This part closes the oil-filled gear case at the back of a robot's iron upper arm, and carries two bearings. Seen from behind, with the forearm axis as datum, x right, y up and z back from the joint plane:

- The case's outline is a belt round three circles: radius 159 at (0, 0), 107 at (222, 0), 124 at (134.1, 73.7). Its rim is 15 wide and can be drilled to suit.
- Taper roller bearing, 47 outside and 15 wide, with a 0.5 shim behind it, at (134.1, 73.7). Load 7 kN.
- Ball bearing, 35 × 10, at (222, 0). Load 2.5 kN.
- A turning tube, 60 across, passes through at (0, 0) with a 60 × 80 × 8 seal.
- A hood with four M6 screws on radius 133, at 45° to the axes, stands on the back.

Gears reach to 1 mm from the joint plane. The cover sets the taper bearing's preload, so the joint can't yield. It needs oil filling and draining points. Expect 30 K of warming. 200 a year.

I sand cast it in A356: the outline costs only a pattern, and the metal is strong enough for the seats, as 7 kN on the taper bearing's outer ring, 47 × 11.5 mm, is 13 MPa. Seats, joint and holes are machined from both sides.

The plate is 24 mm thick. The taper bearing's pocket takes 15.5 mm, and a 3 mm relief behind it keeps the inner ring free, which leaves 5.5 mm of floor. The ball bearing gets the same kind of pocket.

A gasket would give way and spoil the preload, so the joint is metal to metal with sealant, under ten sunk M6 screws.

Two 6 mm dowels place the bearings, 473 mm apart. Aluminium outgrows iron by about 0.15 mm over that length at 30 K. The dowel beside the ball bearing therefore has a reamed hole, and the far one a slot 8 mm long that points at it, so it only stops rotation.

Two M12 × 1.5 threads take the filler and drain plugs. The drain sits low, at (100, -115), just outside the hood. Its hole reaches down to y = -120, and the case to -144 inside its rim, so oil stays 24 mm deep, to be sucked out through the same hole. Under the ball bearing, at (222, -65), the drain would leave 74 mm.

CAD program (build123d, mm):

```python
"""Gear cover. The z axis is the forearm axis, and the joint plane lies at z = 256, not at 0."""

import math
from typing import NamedTuple
from build123d import *

class Drilling(NamedTuple):
    at: Location  # its mouth; z points out of the metal
    d: float
    depth: float
    kind: str = "drill"  # drill, tap, ream, sink for a flat floor, or relief for the drill's point
    through: bool = False
    pitch: float = 0  # of a thread that isn't coarse


class Seat(NamedTuple):
    at: Location
    d: float
    depth: float
    inner: float = 0  # the opening in its floor; d if it runs through


class Groove(NamedTuple):
    d: float  # at its floor
    land: float  # the diameter that it is cut into
    z: float
    width: float


class Channel(NamedTuple):  # a milled ring groove
    at: Location
    d: float
    inner: float
    depth: float
    sunk: float = 0  # how far inside a bore it lies; 0 if it is in a face


class Gear(NamedTuple):
    module: float
    teeth: int
    z0: float
    z1: float
    play: float = 0.1  # off each tooth's thickness: room for what the quench moves, as the flanks stay unground


DRAFT = 1.5
LEAD_IN = 0.6
CLEAR = {3: 3.4, 4: 4.5, 5: 5.5, 6: 6.6, 8: 9, 10: 11, 12: 13.5, 16: 17.5, 20: 22}  # ISO 273 medium
HEAD = {3: 5.5, 4: 7, 5: 8.5, 6: 10, 8: 13, 10: 16, 12: 18, 16: 24, 20: 30}  # ISO 4762
LAY_SHIM = (37, 47, 0.5)
CASE_Y = (154, 256)
CASE_RIM = 15
COVER_THICK = 24
MOTOR_4_X = -222
COVER_DRAIN = (100, -115)  # low in the case, just outside the hood
COVER_FILLER = (190, 100)
ROLL_PLAY = 0.12  # each mesh of axis 4 has 0.33 of radial room on its fixed centres
GEAR_4, PINION_4B, WHEEL_4, PINION_4 = Gear(2, 136, 181, 222, ROLL_PLAY), Gear(2, 17, 179, 226, ROLL_PLAY), Gear(1.5, 136, 236, 251, ROLL_PLAY), Gear(1.5, 17, -99, -79, ROLL_PLAY)
LAY_BEARING = (25, 47, 15)
STEADY_BEARING, BEARING_RELIEF = (17, 35, 10), 3  # the cover carries the far end of the motor's pinion; room behind the inner rings
COVER_SLOT = (6, 8, 9)  # width, length, depth: the dowel beside the motor locates the cover, and the far one only clocks it, in this slot
HOOD_BOLT_R = 133
FLIP = Rot(180, 0, 0)


def up(z):
    return Pos(0, 0, z)


def around(at, radius, angles):
    return [at * Rot(0, 0, angle) * Pos(radius, 0, 0) for angle in angles]


def circle_of(at, radius, count, first=None):
    return around(at, radius, [(180 / count if first is None else first) + k * 360 / count for k in range(count)])


def lifted(places, z):
    return [place * up(z) for place in places]


def centres(a, b):
    return a.module * (a.teeth + b.teeth) / 2


def outline(points, plane=Plane.XY):
    """A face through corners (x, y) or (x, y, radius)."""
    marks = [Vector(p[0], p[1]) for p in points]
    turns = []
    for k, point in enumerate(points):
        here, radius = marks[k], point[2] if len(point) > 2 else 0
        a, b = (marks[k - 1] - here).normalized(), (marks[(k + 1) % len(marks)] - here).normalized()
        half = math.radians(a.get_angle(b)) / 2
        reach = radius / math.tan(half)
        turns.append((here + a * reach, here + (a + b).normalized() * (radius / math.sin(half) - radius), here + b * reach) if radius else (here,))
    return joined(turns, plane)


def belt(circles, plane=Plane.XY, grow=0):
    """The face that a belt round circles (x, y, radius) encloses, anticlockwise; a negative radius is a hollow."""
    normals = [math.atan2(b[1] - a[1], b[0] - a[0]) - math.acos((a[2] - b[2]) / math.dist(a[:2], b[:2])) for a, b in zip(circles, circles[1:] + circles[:1])]
    turns = []
    for k, (x, y, radius) in enumerate(circles):
        sweep = (normals[k] - normals[k - 1]) % math.tau - (math.tau if radius < 0 else 0)
        turns.append([Vector(x + (radius + grow) * math.cos(t), y + (radius + grow) * math.sin(t)) for t in (normals[k - 1] + sweep * f for f in (0, 0.5, 1))])
    return joined(turns, plane)


def joined(turns, plane):
    edges = []
    for turn, following in zip(turns, turns[1:] + turns[:1]):
        if len(turn) == 3:
            edges.append(Edge.make_three_point_arc(*turn))
        if (following[0] - turn[-1]).length > 1e-6:
            edges.append(Edge.make_line(turn[-1], following[0]))
    return plane.location * Face(Wire(edges))


def oblong(width, height, radius=0, x=0, y=0):
    return [(x + a * width / 2, y + b * height / 2, radius) for a, b in ((-1, -1), (1, -1), (1, 1), (-1, 1))]


def drafted(circles, plane, start, end, edge=0, grow=0):
    """A slab that narrows by the draft from start to end, where its edge is rounded."""
    far = plane.offset(end)
    with BuildPart() as slab:
        loft([belt(circles, plane.offset(start), grow), belt(circles, far, grow - abs(end - start) * math.tan(math.radians(DRAFT)))], ruled=True)
        if edge:
            fillet(lying_in(slab.edges(), far), edge)
    return slab.part


def lying_in(edges, plane):
    return [e for e in edges if all(abs(plane.to_local_coords(e @ t).Z) < 1e-3 for t in (0, 0.4, 1))]


def chamfered(profile):
    """The corners (diameter, z) of a turned profile; a third number breaks that corner."""
    out = []
    for k, (d, z, *edge) in enumerate(profile):
        for other in (profile[k - 1], profile[(k + 1) % len(profile)]) if edge else ():
            step = Vector((other[0] - d) / 2, other[1] - z).normalized() * edge[0]
            out.append((round(d + 2 * step.X, 4), round(z + step.Y, 4)))
        if not edge:
            out.append((d, z))
    return out


def half_section(profile):
    return outline([(d / 2, z) for d, z in chamfered(profile)], Plane.XZ)


def ring_profile(bore, d, z0, z1, edge=0):
    return [(x, z, edge) if edge and x else (x, z) for x, z in ((bore, z0), (d, z0), (d, z1), (bore, z1))]


def round_body(profile, at=Location()):
    return at * Solid.revolve(half_section(profile), 360, Axis.Z)


def rod(d, z0, z1, at=Location()):
    return at * Solid.make_cylinder(d / 2, z1 - z0, Plane.XY.offset(z0))


def prism(points, z0, z1, at=Location()):
    return at * Solid.extrude(outline(points, Plane.XY.offset(z0)), (0, 0, z1 - z0))


def cut(*tools):
    add(list(tools), mode=Mode.SUBTRACT)


def drilled(places, d, depth, kind="drill", through=True):
    return [Drilling(at, d, depth, kind, through) for at in places]


def tapped(places, d, depth, through=False, pitch=0):
    return [Drilling(at, d, depth, "tap", through, pitch) for at in places]


def bolted(places, d, grip, sink=0):
    """Clearance holes under the screw heads at these places; sink: how deep a head lies in its counterbore."""
    return drilled(lifted(places, sink), HEAD[d] + (1 if d < 10 else 2), sink, "sink", False) * bool(sink) + drilled(places, CLEAR[d], grip)


def machine(features):
    """Cuts seats, grooves and holes into the piece in hand."""
    for f in features:
        if isinstance(f, Seat):
            cut(round_body([(0, -f.depth), (f.d, -f.depth), (f.d, -LEAD_IN), (f.d + 2 * LEAD_IN, 0), (0, 0)], f.at))
        elif isinstance(f, Drilling) and f.kind == "relief":
            cut(round_body([(0, -f.depth - 0.3 * f.d), (f.d, -f.depth), (f.d, 0), (0, 0)], f.at))
        elif isinstance(f, Channel):
            cut(round_body(ring_profile(f.inner, f.d, -f.sunk - f.depth, -f.sunk), f.at))
        elif isinstance(f, Groove):
            cut(round_body(ring_profile(*sorted((f.d, f.land)), f.z, f.z + f.width)))
    for kind in ("sink", "drill", "tap", "ream"):
        if holes := [rod(f.d, -f.depth - f.through / 2, 0, f.at) for f in features if isinstance(f, Drilling) and f.kind == kind]:
            cut(*holes)


LAY_R, MOTOR_4_R = centres(GEAR_4, PINION_4B), -MOTOR_4_X
LAY_ANGLE = math.degrees(math.acos((LAY_R ** 2 + MOTOR_4_R ** 2 - centres(WHEEL_4, PINION_4) ** 2) / (2 * LAY_R * MOTOR_4_R)))
LAY = (LAY_R * math.cos(math.radians(LAY_ANGLE)), LAY_R * math.sin(math.radians(LAY_ANGLE)))
CASE = [(0, 0, 159), (MOTOR_4_R, 0, 107), (*LAY, 124)]
COVER_BACK = CASE_Y[1] + COVER_THICK
COVER_SCREWS = [at for (x, y, r), angles in zip(CASE, ((112, 156, 200, 244, 282), (285, 335, 28), (48, 98))) for at in around(Pos(x, y, CASE_Y[1]), r - CASE_RIM / 2 - 1, angles)]
COVER_DOWELS = [around(Pos(x, y, CASE_Y[1]), r - CASE_RIM / 2, [angle])[0] for (x, y, r), angle in zip(CASE, (178, 0))]
COVER_SLOT_AT = Plane(COVER_DOWELS[0].position, COVER_DOWELS[1].position - COVER_DOWELS[0].position, (0, 0, -1)).location  # its x points at the other dowel
COVER_PLUGS = [Pos(*at, COVER_BACK) for at in (COVER_DRAIN, COVER_FILLER)]
HOOD_SCREWS = circle_of(up(COVER_BACK), HOOD_BOLT_R, 4)


def blind_seat(at, d, depth):
    """A bearing's pocket whose shoulder touches the outer ring only."""
    return [Seat(at, d, depth), Drilling(at * up(-depth), d - 2 * BEARING_RELIEF, BEARING_RELIEF, "sink")]


GUARD_SEAL = (60, 80, 8)
STEADY_AT = Pos(MOTOR_4_R, 0, CASE_Y[1])
GEAR_COVER_SEATS = [*blind_seat(Pos(*LAY, CASE_Y[1]) * FLIP, LAY_BEARING[1], LAY_BEARING[2] + LAY_SHIM[2]), *blind_seat(STEADY_AT * FLIP, STEADY_BEARING[1], STEADY_BEARING[2] + 0.5),
                    Seat(up(CASE_Y[1]) * FLIP, GUARD_SEAL[1], 10, 66)]
GEAR_COVER_HOLES = [*bolted(lifted(COVER_SCREWS, 17), 6, 17, 7), *tapped(HOOD_SCREWS, 6, 14), *drilled(COVER_PLUGS, 10.5, COVER_THICK), *tapped(COVER_PLUGS, 12, 12, pitch=1.5),
                    *drilled([COVER_DOWELS[1] * FLIP], 6, 9, "ream", False)]


def gear_cover_outside():
    return drafted(CASE, Plane.XY, CASE_Y[1], COVER_BACK, 6)


def gear_cover_room():
    return rod(66, CASE_Y[1] - 10, COVER_BACK + 10)


width, length, depth = COVER_SLOT
with BuildPart() as cover:
    add(gear_cover_outside())
    cut(gear_cover_room(), prism(oblong(length, width, width / 2), -depth, 0, COVER_SLOT_AT))
    machine(GEAR_COVER_SEATS + GEAR_COVER_HOLES)

result = cover.part
```
